- Job: carries the spring balancer of a robot's shoulder on the deck of its column, and lets it tilt.
- Datum: the deck's face is z = 0; x = 0 is midway between the balancer's two trunnions; y = 0 is their axis, which lies at z = 204 mm.
- Trunnions: they run in flanged bushes, 55 mm outside and 32 mm long under a 4 mm flange. The bushes' flanges bear at x = ±156.
- Balancer: 230 mm in diameter, from 35 mm in front of the trunnions' axis to 709 mm behind it. Its rear tilts 20° down and 23° up.
- Deck: it lies to one side only. It has M16 threads at x = 155 and 255, y = ±70, and at (190, 0) and (255, 0), and 20 mm dowels at (205, ±70).
- Load: up to 45 kN forward, shared by both trunnions, rising and falling with every swing.
- Indoors; 400 a year.

The balancer hangs beside the deck, so the piece is a fork with a foot on one side. Sand-cast ductile iron gives both in one body, parted through the trunnion axis.

Each cheek is 36 mm thick at its bored seat and about 40 mm at its root. It takes 22.5 kN at 146 mm above the beam, or 3.3 kN m. On a root about 108 mm deep that is some 45 MPa, low enough for a load that repeats. A 45 mm radius leads it into the beam.

The beam stops at z = 58, which leaves about 5 mm under the balancer when its rear is fully down. The pull acts 205 mm beside the foot's middle and tries to twist it with 9.2 kN m. Two dowels 140 mm apart hold that together with the screws' friction. The foot is about 50 mm thick and 184 mm deep, against tipping. Only the sole, the cheeks' outer faces and the bores are machined, besides the holes.

The part in CadQuery (millimetres):

```python
"""Cradle."""

import math
import cadquery as cq


def corners_of(width, depth, x=0, y=0):
    return [(x + i * width / 2, y + j * depth / 2) for i, j in ((-1, -1), (1, -1), (1, 1), (-1, 1))]


CLEARANCE = {3: 3.4, 4: 4.5, 5: 5.5, 6: 6.6, 8: 9, 10: 11, 12: 13.5, 16: 17.5, 20: 22}
COUNTERBORE = {6: 11, 8: 15, 10: 18, 12: 20, 16: 26, 20: 40}
LEAD = 0.6  # lead-in chamfer of a milled seat
STOCK = 3  # machining stock on castings
DRAFT = 1.2
SLOPE = math.tan(math.radians(DRAFT))
BUSH_OUTER = 27.5
DECK = 230
PIVOT_Z = 434
CRADLE_BOLTS, CRADLE_DOWELS = [*corners_of(100, 140, 205), (190, 0), (255, 0)], [(205, -70), (205, 70)]
FORK_INSIDE = 120
FORK_OUTSIDE = 156
FORK_HEIGHT, FORK_HALF, FORK_BEAM, FOOT_HALF, CRADLE_FOOT, CRADLE_END = PIVOT_Z - DECK, 54, 58, 92, 50, 276
# corners of the outlines, anticlockwise: (x, z, radius)
FORK = [
    (-FORK_OUTSIDE - 4, 2, 50),
    (FORK_OUTSIDE + 4, 2),
    (FORK_OUTSIDE + 4, FORK_HEIGHT + 44, 12),
    (FORK_INSIDE, FORK_HEIGHT + 44, 12),
    (FORK_INSIDE, FORK_BEAM, 45),
    (-FORK_INSIDE, FORK_BEAM, 45),
    (-FORK_INSIDE, FORK_HEIGHT + 44, 12),
    (-FORK_OUTSIDE - 4, FORK_HEIGHT + 44, 12),
]
CRADLE_SOLE = [
    (100, -STOCK - 2),
    (CRADLE_END, -STOCK - 2),
    (CRADLE_END, CRADLE_FOOT + 1, 6),
    (100, CRADLE_FOOT + 1, 6),
]


def section(corners, y):
    """A square-cornered outline at y, moved inward by the draft, with its radii worked out."""
    by = abs(y) * SLOPE
    points = []  # (point, whether an arc ends here)
    for before, corner, after in zip([corners[-1], *corners], corners, [*corners[1:], corners[0]]):
        at = cq.Vector(*corner[:2])
        come = (at - cq.Vector(*before[:2])).normalized()
        go = (cq.Vector(*after[:2]) - at).normalized()
        at = at + cq.Vector(-come.y - go.y, come.x + go.x) * by
        if len(corner) > 2:
            radius = corner[2] - math.copysign(by, come.cross(go).z)
            points += [(at - come * radius, False), (at + go * radius, True)]
        else:
            points.append((at, False))

    start = points[-1][0]
    outline = cq.Workplane("XZ", origin=(0, y, 0)).moveTo(start.x, start.y)
    for point, arc in points:
        if arc:
            outline = outline.tangentArcPoint((point.x, point.y), relative=False)
        else:
            outline = outline.lineTo(point.x, point.y)
    return outline.close().val()


def drafted(corners, half):
    """A casting that narrows from y = 0 to both sides."""
    return cq.Workplane(obj=cq.Solid.makeLoft([section(corners, y) for y in (-half, 0, half)], True))


cradle = drafted(FORK, FORK_HALF).union(drafted(CRADLE_SOLE, FOOT_HALF))

# milled underside
cradle = cradle.cut(
    cq.Workplane("XY").box(230, 230, 7, centered=(True, True, False)).translate((187, 0, -7))
)

# trunnion seats: a spot face outside and the bore of the bush with its lead-in
seat = (
    cq.Workplane("XZ", origin=(0, 0, FORK_HEIGHT))
    .polyline([
        (FORK_INSIDE - 2, 0),
        (FORK_INSIDE - 2, BUSH_OUTER),
        (FORK_OUTSIDE - LEAD, BUSH_OUTER),
        (FORK_OUTSIDE, BUSH_OUTER + LEAD),
        (FORK_OUTSIDE, 36),
        (FORK_OUTSIDE + 6, 36),
        (FORK_OUTSIDE + 6, 0),
    ])
    .close()
    .revolve(360, (0, 0, 0), (1, 0, 0))
)
cradle = cradle.cut(seat).cut(seat.mirror("YZ"))

# bolt and dowel holes, from 1 above the foot
cradle = (
    cradle.copyWorkplane(cq.Workplane("XY", origin=(0, 0, CRADLE_FOOT + 2)))
    .pushPoints(CRADLE_BOLTS)
    .cboreHole(CLEARANCE[16], COUNTERBORE[16], 4 + 1)
    .pushPoints(CRADLE_DOWELS)
    .hole(20)
)

result = cradle
```
